The lower end of a wall-type control box needs closing, and the cables come in through it.

Datum: the box's middle plane and the outer face of its back.
- Box: back and sides of 1.5 mm steel sheet, 250 mm wide outside and 130.5 deep. The sides end in rims that run forward to depth 143, with 223 between them. This piece is welded under back and sides.
- Door seal: foam 10 wide, pressed by the edge of a rim at depth 143 that goes all round. At this end the rim's outer face lies 12 above the underside.
- Two cable glands M20, at depth 40, 34 left and 26 right of the middle.
- Dusty, unheated hall.
- Make 300 a year.

This end has to continue the rim that the sides begin, so it gets the same fold: in by 12, then forward by 12.5 to depth 143. The foam then meets one level edge all round. The material is 1.5 mm DC01, like the sheets it is welded to, so heat and shrinkage match.

The flat part is 250 wide and covers the edges of back and sides. The folded rim is only 223 long, and fits between the side rims. Where it starts, a relief 3 deep lets the brake bend it without tearing the corners. Welding closes the reliefs afterwards.

Two holes of 20.5 take the M20 glands. At depth 40 they stand clear of the back and well behind the folds, so the lock nuts lie flat.

It is laser-cut, brushed and folded, and powder-coated with the box.

The part in CadQuery (millimetres):

```python
"""Box bottom, drawn upside down: y points down and x to the left, as seen from the door. z is the depth from the outer face of the back."""

import cadquery as cq

BOX_W = 250
BOX_D = 150
BOX_T = 1.5
DOOR_D = 18
DOOR_GAP = 1.5
SHELL_D = BOX_D - DOOR_D - DOOR_GAP
GUTTER, RIM_H, BEND_RELIEF = 12, 12.5, 3
RIM_W = BOX_W - 2 * GUTTER - 2 * BOX_T
SUPPLY_X, OUTGOING_X, GLAND_DEPTH = -34, 26, 40
GLAND_HOLE = 20.5


def bend_edges(*points):
    """Selects the edges along x whose middles are at the points (y, z)."""
    selector = cq.selectors.NearestToPointSelector((0, *points[0]))
    for point in points[1:]:
        selector = selector + cq.selectors.NearestToPointSelector((0, *point))
    return selector


def make_box_top():
    """Its outer face is y = 0."""
    sheet = cq.Workplane("XY", origin=(0, -BOX_T, 0)).box(
        BOX_W, BOX_T, SHELL_D, centered=(True, False, False)
    )
    relief = cq.Workplane("XY", origin=(0, -BOX_T, SHELL_D - BEND_RELIEF)).box(
        BOX_W - 2 * GUTTER, BOX_T, BEND_RELIEF, centered=(True, False, False)
    )
    rim = (
        cq.Workplane("YZ")
        .polyline([
            (0, 0),
            (0, SHELL_D),
            (-GUTTER, SHELL_D),
            (-GUTTER, SHELL_D + RIM_H),
            (-GUTTER - BOX_T, SHELL_D + RIM_H),
            (-GUTTER - BOX_T, SHELL_D - BOX_T),
            (-BOX_T, SHELL_D - BOX_T),
            (-BOX_T, 0),
        ])
        .close()
        .extrude(RIM_W / 2, both=True)
        .edges(bend_edges((0, SHELL_D), (-GUTTER - BOX_T, SHELL_D - BOX_T)))
        .fillet(2 * BOX_T)
        .edges(bend_edges((-BOX_T, SHELL_D - BOX_T), (-GUTTER, SHELL_D)))
        .fillet(BOX_T)
    )
    return sheet.cut(relief).union(rim)


gland_holes = (
    cq.Workplane("XZ")
    .pushPoints([(-x, GLAND_DEPTH) for x in (SUPPLY_X, OUTGOING_X)])
    .circle(GLAND_HOLE / 2)
    .extrude(BOX_T)
)

result = make_box_top().cut(gland_holes)
```
